On an ankle cuff, the spare end of each 25 mm strap is doubled back over the strap itself and must stay there while the wearer walks. The webbing is 1 mm thick with loops on both faces; the layer underneath has an outer radius of 48.6 mm on the two upper straps and 45.3 mm on the two lower ones, and where the webbing turns back, the two layers stand 2 mm apart. The end of the strap lies 112 degrees round from the outer side by way of the front on the two front straps, and 53 degrees round towards the rear on the two rear ones, and the load is only the loose end's own weight and a brush of clothing. A wearer with weak fingers must be able to find it and pull it off. There are four straps to a device, so 160 a year.

Both faces of the webbing carry loops, so a piece of hook tape at the strap's end can hold anywhere along it, whatever the ankle's girth. It needs no counterpart of its own.

I take stiff hook tape 2 mm thick. That fills the gap between the two layers, so the end lies level and doesn't dip. The stiffness also gives the fingers something to feel and lift.

The tip is as wide as the strap, 25 mm, and about 21 mm long: 24 degrees round the cuff, from −112 to −88 on the upper front strap. That is some 500 mm² of hooks, ample for a loose end and still easy to peel.

It is cut from tape with 3 mm corners, and sewn under the end of the webbing. The webbing lies outermost, and square corners on it would stand 1.2 mm past the tip's and could catch on a trouser leg. So I ask the designer of the ankle straps to round the two corners at the webbing's loose end to the same 3 mm, cut before the tip is sewn on.

CAD program (CadQuery, mm):

```python
"""Strap tip."""

import math
import cadquery as cq


def polar(radius, angle, z=0):
    return radius * math.cos(math.radians(angle)), radius * math.sin(math.radians(angle)), z


LEG_RADIUS = 42  # of the shell's inner face at height 0
LEG_TAPER = 4  # half angle
SHELL_T = 3.5
WEBBING_T = 1
RAISED = SHELL_T + WEBBING_T  # the top of ribs, panels, slot frames and hook tabs

STRAP_HEIGHT = 16
STRAP_WIDTH = 25
STRAP_SPARE = -112  # the angle to which a spare end lies doubled back from tail, held by a tip of hook tape
TIP_SPAN, TIP_T = 24, 2  # stiff hook tape, sewn to the strap's end; the ankle straps have loops on both faces
DOUBLED = RAISED + WEBBING_T + TIP_T


def rounded_outline(corners, radius):
    """A polygon of (x, y), its corners rounded."""
    outline = cq.Wire.makePolygon([cq.Vector(x, y, 0) for x, y in corners], close=True)
    return outline.fillet2D(radius, outline.Vertices())


def leg_radius(height):
    return LEG_RADIUS + height * math.tan(math.radians(LEG_TAPER))


def leg_normal(angle):
    return cq.Vector(*polar(math.cos(math.radians(LEG_TAPER)), angle, -math.sin(math.radians(LEG_TAPER))))


def leg_point(angle, height, lift=0):
    return cq.Vector(*polar(leg_radius(height), angle, height)) + leg_normal(angle) * lift


def band(low, high, bottom, top, start, end):
    """A strip round the cone between two lifts, two heights and two angles."""
    section = [leg_point(0, h, lift) for h, lift in ((bottom, low), (bottom, high), (top, high), (top, low))]
    return (
        cq.Workplane("XZ")
        .polyline([(p.x, p.z) for p in section])
        .close()
        .revolve(abs(end - start), (0, 0), (0, 1))
        .rotate((0, 0, 0), (0, 0, 1), min(start, end))
    )


def wrap(low, high, corners, radius):
    """An outline wrapped on the cone and thickened between two lifts, its edges square to the surface."""
    angles, heights = [c[0] for c in corners], [c[1] for c in corners]
    per_degree = math.radians(leg_radius((min(heights) + max(heights)) / 2))
    rim = []
    for edge in rounded_outline([(a * per_degree, h) for a, h in corners], radius).Edges():
        steps = 6 + int(edge.Length() / 6)
        points = edge.positions([k / steps for k in range(steps + 1)])
        rails = [
            cq.Edge.makeSpline(
                [leg_point(p.x / per_degree, p.y, lift) for p in points],
                parameters=[float(k) for k in range(steps + 1)],
            )
            for lift in (low - 1, high + 1)
        ]
        rim.append(cq.Face.makeRuledSurface(*rails))
    blank = band(low, high, min(heights) - 2, max(heights) + 2, min(angles) - 1, max(angles) + 1)
    pieces = blank.val().split(cq.Shell.makeShell(rim)).Solids()
    return min(pieces, key=lambda piece: piece.BoundingBox().zlen)


def strap_patch(angles, width):
    """An outline on a strap's line between two angles."""
    (first, last), bottom, top = sorted(angles), STRAP_HEIGHT - width / 2, STRAP_HEIGHT + width / 2
    return [(first, bottom), (last, bottom), (last, top), (first, top)]


STRAP_TIP = strap_patch((STRAP_SPARE, STRAP_SPARE + TIP_SPAN), STRAP_WIDTH)

tip = wrap(DOUBLED - TIP_T, DOUBLED, STRAP_TIP, 3)

result = cq.Workplane(obj=tip)
```
